- The sounding part and lid of a bell on a child's bike, outdoors in all weathers.
- Datum: the top of a spring foot on a central post, where the dome is held. Heights are along the bell's axis.
- One 3.5 mm screw from above; its head is 6.6 mm across and 2.9 mm high.
- Hammer: strikes outward 12.8 mm below the datum. At rest its head reaches 15.65 mm radius, and it needs about 1 mm of flight.
- Spring arm: runs outward just below the datum to 13.9 mm radius, then down. Only the hammer may touch the dome.
- Turning ring round the rim: inner wall at 18.2 mm radius, top 15.3 mm below the datum. No gap should show.
- Children fall on it. 20,000 a year.

To ring, the dome must be thin metal touched only at its centre. Ductile DC01 steel, 0.8 mm thick, is blanked, drawn in two stages, pierced and trimmed, then painted against rust.

An outside diameter of 35 mm puts the inner wall at 16.7 mm, 1 mm from the resting hammer. The skirt ends 16.8 mm below the datum, so it dips 1.5 mm into the ring. That hides the gap and the raw edge, with 0.7 mm left all round for the ring to turn.

A dimple 2.4 mm deep brings the centre down to the spring foot while the roof stays clear of the arm. It also sinks the screw's head until only about 0.5 mm stands proud. Rain will collect there, so the screw needs a good coating.

The shoulder is rounded 6 mm, which suits both the drawing and a child's chin.

The part in OpenSCAD (millimetres):

```openscad
// Bell dome. z runs up the bell's axis from the middle of the handlebar; the brief's datum, the top of the spring foot, is at z = 39.8 (DOME_SEAT).

$fn = 96;
eps = 0.01;

STEM_TOP = 39.5;
LEAF_T = 0.3;

DOME_D = 35;
DOME_T = 0.8;
DOME_LOW = 23;
DOME_TOP = 43;
DOME_CORNER = 6;
DOME_HOLE = 3.8;

DOME_SEAT = STEM_TOP + LEAF_T;
DIMPLE_R = 4.8;
DIMPLE_BENDS = [2.4, 1.6];


// Points on an arc, from angle a to angle b.
function arc(centre, radius, a, b) =
    let (steps = ceil($fn * abs(b - a) / 360))
    [for (i = [0 : steps]) let (t = a + (b - a) * i / steps) centre + radius * [cos(t), sin(t)]];


// All that lies inside the dome's inner face, moved outward by grow.
module dome_section(grow, low = DOME_LOW) {
    r = DOME_D / 2 - DOME_T + grow;
    top = DOME_TOP - DOME_T + grow;
    seat = DOME_SEAT + grow;
    slant = grow * tan(22.5);
    foot = DIMPLE_R - slant;

    foot_bend = DIMPLE_BENDS[0] - grow;
    rim_bend = DIMPLE_BENDS[1] + grow;
    corner = DOME_CORNER - DOME_T + grow;

    polygon(concat(
        [[0, low], [0, seat]],
        arc([foot - foot_bend * tan(22.5), seat + foot_bend], foot_bend, -90, -45),
        arc([foot + top - seat + rim_bend * tan(22.5), top - rim_bend], rim_bend, 135, 90),
        arc([r - corner, top - corner], corner, 90, 0),
        [[r, low]]
    ));
}


rotate_extrude()
    difference() {
        dome_section(DOME_T);
        dome_section(0, DOME_LOW - eps);
        // hole
        square([DOME_HOLE / 2, DOME_TOP + eps]);
    }
```
